Between a tape robot and its drive, one piece must guide the cartridge in, centre the drive, cover a cable run and open the robot's gripper; 4,000 a year. From the unit's centreline and the face of the rack's posts, z up from the underside, a wall stands at y 545 with an opening from x −89 to 65, from z 15.2 up and open at the top, for the drive, whose face comes to y 547 between x −85 and 61. The cartridge, 105.4 mm wide, arrives centred on x 0 with its underside at z 18.5, up to 3 mm off line. The wall's foot, a flange with its top at z 2, reaches forward to y 529 and ends on the right at x 69; the piece stands on it. Cables cross along the wall's foot, up to z 15, and a flat one leaves forward at x −70. The gripper's lever ends its stroke with its pivot at x −46, y 523; a 4 mm wide arm reaches 19.5 mm to the left of it at z 22.5 to 25.5 and must by then have swung 34 degrees. Threaded posts end at z 16, at x −93 and 63.5, y 535.

All four jobs sit within about 30 mm of the wall, so one PC-ABS moulding does them. Its roof, 1.6 mm thick, and a front skirt make a duct over the cables, with a low gap at x −70 for the flat one. Everything below the roof is open, so it goes on over cables already laid.

Two cheeks narrow from 56.2 mm to 53.2 mm off centre, which takes in the 3 mm of error and leaves the cartridge 0.5 mm a side. Two runners with sloped noses carry it 0.1 mm below its path. Another pair of cheeks reaches past the wall and centres the drive's nose with 0.2 mm a side, flared for its arrival from behind.

A 4 mm pin at x −63, y 516.4 stands in the way of the gripper's arm, 17 mm from its pivot. The last 11 mm of stroke swing the gripper open, without an actuator.

The model, in FreeCAD:

```python
"""Throat. Stands at the bulkhead's foot: it covers the cables that cross the aisle, centres the drive's nose, funnels the cartridge into it and opens the finger."""

import FreeCAD as App
import Part
from FreeCAD import Vector
from math import cos, radians, tan

T = 1
WALL = 2
STANDOFF_FIT = 4.3
CORNER_R = WALL / 2
BULKHEAD_Y = 546
TAPE_W = 105.4
SLOT_PLAY, SLOT_PITCH, FIRST_SLOT = 0.5, 115, 88
SLOTS = [FIRST_SLOT + k * SLOT_PITCH for k in range(4)]
AISLE = 106
DECK = 18.5
SLOT_HALF = TAPE_W / 2 + SLOT_PLAY
SLED_Y = SLOTS[1]
SIDESTEP = 4
TRAVEL = (SLOTS[0] - SIDESTEP - SLED_Y, SLOTS[-1] + SIDESTEP - SLED_Y)
RUNNER_Y = 45
PUSH_X, SLIDER_Z = -20, (19, 21.5)
STROKE = AISLE - PUSH_X
LEVER_T = 3
LEVER_LIFT = 1
FINGER_AT = (-40, 46)
HORN_W = 4
FINGER_Z = SLIDER_Z[1] + LEVER_LIFT
GUIDE_TOP = DECK + 3.5
RIBBON_X = (-70, -81)
DRIVE_X = (-85, 61)
DRIVE_Y = BULKHEAD_Y + 1
LOAD_Y = SLED_Y + TRAVEL[1]
THROAT_X, THROAT_Y, THROAT_Z, THROAT_SCREWS, THROAT_SEAT = 99, BULKHEAD_Y - 7, (15.4, 17), [(x, BULKHEAD_Y - 11) for x in (-93, 63.5)], 16
OPENER_D, OPENER_ARM, OPENED = 4, 17, radians(34)  # the pin that opens the finger at the drive
OPENER = (-FINGER_AT[1] - OPENER_ARM, LOAD_Y + STROKE + FINGER_AT[0] + (HORN_W + OPENER_D) / 2 / cos(OPENED) - OPENER_ARM * tan(OPENED))
SIDES = (1, -1)  # right, left


def block(x0, x1, y0, y1, z0, z1, draft=0):
    """The rectangle at level z0, extruded to z1; it narrows by the draft on the way."""
    return prism([(x0, y0), (x1, y0), (x1, y1), (x0, y1)], z0, z1, draft)


def face(points):
    """The flat face inside a closed outline."""
    return Part.Face(Part.makePolygon(points + points[:1]))


def prism(points, z0, z1, draft=0):
    """The convex outline at level z0, extruded to z1; it narrows by the draft on the way."""
    inset = abs(z1 - z0) * tan(radians(draft))
    start = [Vector(x, y, z0) for x, y in points]
    end = []
    for i, p in enumerate(start):
        a = (start[i - 1] - p).normalize()
        b = (start[(i + 1) % len(start)] - p).normalize()
        end.append(p + (a + b) * (inset / a.cross(b).Length) + Vector(0, 0, z1 - z0))
    sides = [face([start[i - 1], start[i], end[i], end[i - 1]]) for i in range(len(start))]
    return Part.Solid(Part.Shell([face(start[::-1]), face(end)] + sides))


def pin(x, y, d, z0, z1, draft):
    """A round pin, d wide at level z0; it narrows by the draft on the way to z1."""
    h = abs(z1 - z0)
    return Part.makeCone(
        d / 2, d / 2 - h * tan(radians(draft)), h, Vector(x, y, z0), Vector(0, 0, 1 if z1 > z0 else -1)
    )


(under, top), front, back, high = THROAT_Z, THROAT_Y, BULKHEAD_Y - T, GUIDE_TOP - 0.7

# plate and skirt, with a rounded inside corner
body = block(-THROAT_X, THROAT_X, front, back, under, top)
body = body.fuse(block(-THROAT_X, THROAT_X, front, front + 1.6, under, 2 * T, 0.5)).removeSplitter()
corner = Vector(0, front + 1.6, under)
edge = min(body.Edges, key=lambda e: e.CenterOfMass.distanceToPoint(corner))
body = body.makeFillet(CORNER_R, [edge])

# ribbon passage
body = body.cut(block(RIBBON_X[0] - 4.5, RIBBON_X[0] + 4.5, front - 3, front + 3, 2 * T, 2 * T + 1.5))

# runners, with a ramp at the front
for s in SIDES:
    body = body.fuse(block(s * (RUNNER_Y - 1), s * (RUNNER_Y + 1), front, back, top, DECK - 0.1))
ramp = face(
    [Vector(-SLOT_HALF, y, z) for y, z in [(front, top), (back - 1, DECK - 0.1), (front, DECK - 0.1)]]
).extrude(Vector(2 * SLOT_HALF, 0, 0))
body = body.cut(ramp)

for s, x in zip(SIDES, DRIVE_X[::-1]):
    # funnel: a slanted wing that ends in a straight lip
    wing = [
        (SLOT_HALF + 3, front - 5),
        (SLOT_HALF, back - 1),
        (SLOT_HALF, back),
        (SLOT_HALF + WALL - 0.3, back),
        (SLOT_HALF + WALL + 3, front - 5),
    ]
    body = body.fuse(prism([(s * u, v) for u, v in wing], under, high, 0.5))
    body = body.fuse(block(s * (SLOT_HALF + 0.8), s * (SLOT_HALF + WALL), back - 2, back, under, high, 0.5))
    # guide beside the drive's nose
    guide = [(0.2, front), (0.2, DRIVE_Y + 1), (1.4, DRIVE_Y + 4.5), (2.6, DRIVE_Y + 4.5), (2.6, front)]
    body = body.fuse(prism([(x + s * u, v) for u, v in guide], under, high, 0.5))

# opener pin on its arm
body = body.fuse(block(OPENER[0] - 1.3, OPENER[0] + 1.3, OPENER[1], back, under, high, 0.5))
body = body.fuse(pin(*OPENER, OPENER_D + 0.15, under, FINGER_Z + LEVER_T + 1, 0.5))

# screw posts
for x, y in THROAT_SCREWS:
    seat = Part.makeCylinder(8.6 / 2, THROAT_SEAT - under, Vector(x, y, under))
    body = (
        body.fuse(seat)
        .fuse(pin(x, y, 8.6, under, 2 * T, 0.5))
        .fuse(block(x - 1, x + 1, y, front + 1, under, 2 * T, 0.5))
        .cut(pin(x, y, STANDOFF_FIT + 0.25, 2 * T, THROAT_SEAT, 0.5))
    )

result = body.removeSplitter()
Part.show(result)
```
